The electrics of a radio-controlled mower need a carrier between an upright bulkhead and a frame tube. We build 300 mowers a year.

- Datum: the bulkhead's face, at mid-width and level with the tube's top.
- M6 fixings: on the bulkhead, 20 mm up, at 0 and ±230 mm across; on the 30 mm wide tube, 269.5 mm forward, at ±130 mm.
- Two motor controllers, centred 153 mm forward and ±200 mm across, have M4 screws at 166 × 80 mm, forward × across. They shed heat through their feet.
- A control box, 194 mm forward, has M4 screws at 80 × 254 mm, forward × across.
- Five small units sit 73 mm forward. Four, at −115, −70, 0 and 70 mm across, have M4 screws 76 mm apart in the forward direction; one, at 115 mm, has 62 mm.
- All units weigh 4 kg; allow 5 g shocks.
- The batteries' clamp reaches to 7.5 mm below. Drive motors stand 270 mm from mid-width on both sides. Units must come off from above.

Heat decides the material. Aluminium 5052-H32 spreads it from the controllers' feet far better than steel, and folds without cracking. The sheet stays bare, so no paint lies under the feet.

It is 2 mm thick, laser-cut and folded once. The floor is 530 mm wide and runs 281.5 mm forward to rest on the tube. A 34 mm upstand meets the bulkhead. Three M6 screws hold the upstand and two the front.

With 5 g on 4 kg, about 200 N spreads over a 254 mm span. The moment is 200 × 254 / 8 = 6,350 Nmm, and the section modulus 353 mm³, so the stress is 18 MPa. No ribs are needed.

Twenty-two M4 clinch nuts are pressed in from below. They make every unit removable from above, and stand down only 2 mm in the 7.5 mm over the batteries' clamp.

The part in build123d (millimetres):

```python
"""Shelf. X runs forward, Y across and Z up; the brief's datum lies at (367, 0, 375)."""

import math
from functools import cache
from build123d import *

SIDES = (-1, 1)  # near, far
SKIN_T = 1.5
PANEL_T = 2
TUBE_W = 30
TUBE_H = 50
CLEAR = {3: 3.4, 4: 4.5, 5: 5.5, 6: 6.6, 8: 9, 10: 11, 12: 13, 16: 17.5}  # ISO 273 clearance holes
CLINCH_HOLE = {4: 5.4, 5: 6.4, 6: 8.7}
FRONT_X = 655
HOOD_FRONT_X = 365
SEAM_SCREW_Z = 350
NOSE_X = FRONT_X - SKIN_T - PANEL_T  # front face of the frame tube
SHELF_Z = SEAM_SCREW_Z + TUBE_H / 2
TRAY_SCREW_Y = (-230, 0, 230)
SHELF_HALF, SHELF_SCREW_Z, SHELF_NOSE_Y = 265, 395, 130
BULKHEAD_X = HOOD_FRONT_X + PANEL_T
CONTROLLER_AT = (520, 200)
CONTROLLER_SCREWS = (166, 80)
SHUNT_AT, CHARGE_FUSE_AT, CONTACTOR_AT, LOW_FUSE_AT, RECEIVER_AT = ((440, y) for y in (-115, -70, 0, 70, 115))
POWER_EARS = 76
RECEIVER_EARS = 62
BOX_AT = (561, 0)
BOX_FEET = (80, 254)


def grid(a, b, centre=(0, 0)):
    return [(centre[0] + i * a / 2, centre[1] + j * b / 2) for i in SIDES for j in SIDES]


def ears(centre, span):
    return [(centre[0] + s * span / 2, centre[1]) for s in SIDES]


def outline(points, r=0):
    """A flat face through (x, y) or (x, y, corner radius)."""
    face = Face(Wire.make_polygon([p[:2] for p in points]))
    for p in points:
        if radius := p[2] if len(p) > 2 else r:
            face = face.fillet_2d(radius, [min(face.vertices(), key=lambda v: math.dist((v.X, v.Y), p[:2]))])
    return face if face.normal_at().Z > 0 else -face


def strip(points, t, r):
    """The section of a bent sheet: one face runs through the points, the metal lies to their left, r is the inside radius."""
    ways = [(Vector(*b) - Vector(*a)).normalized() for a, b in zip(points, points[1:])]
    right, left = [], []
    for p, a, b in zip(points, [ways[0], *ways], [*ways, ways[-1]]):
        turn, mitre = a.cross(b).Z, Vector(-a.Y - b.Y, a.X + b.X) * (t / (1 + a.dot(b)))
        radii = (0, 0) if abs(turn) < 1e-6 else (r + t, r) if turn > 0 else (r, r + t)
        right.append((*p, radii[0]))
        left.append((p[0] + mitre.X, p[1] + mitre.Y, radii[1]))
    return outline(right + left[::-1])


def holes(plane, points, d, depth=4, mode=Mode.SUBTRACT):
    """Round holes through the wall that lies within depth of the plane."""
    extrude([plane * Pos(*p) * Face(Wire.make_circle(d / 2)) for p in points], depth, both=True, mode=mode)


SHELF_UNIT_SCREWS = [p for s in SIDES for p in grid(*CONTROLLER_SCREWS, (CONTROLLER_AT[0], s * CONTROLLER_AT[1]))] + ears(RECEIVER_AT, RECEIVER_EARS) + grid(*BOX_FEET, BOX_AT)
SHELF_UNIT_SCREWS += [p for centre in (CONTACTOR_AT, SHUNT_AT, CHARGE_FUSE_AT, LOW_FUSE_AT) for p in ears(centre, POWER_EARS)]
SHELF_NOSE_SCREWS = [(NOSE_X - TUBE_W / 2, s * SHELF_NOSE_Y) for s in SIDES]


@cache
def make_shelf():
    sheet = Plane.XY.offset(SHELF_Z)
    with BuildPart() as part:
        extrude(Plane.XZ * strip([(BULKHEAD_X, SHELF_SCREW_Z + 14), (BULKHEAD_X, SHELF_Z), (NOSE_X - 3, SHELF_Z)], PANEL_T, PANEL_T), SHELF_HALF, both=True)
        holes(Plane.YZ.offset(BULKHEAD_X), [(y, SHELF_SCREW_Z) for y in TRAY_SCREW_Y], CLEAR[6])
        holes(sheet, SHELF_NOSE_SCREWS, CLEAR[6])
        holes(sheet, SHELF_UNIT_SCREWS, CLINCH_HOLE[4])
    return part.part


result = make_shelf()
```
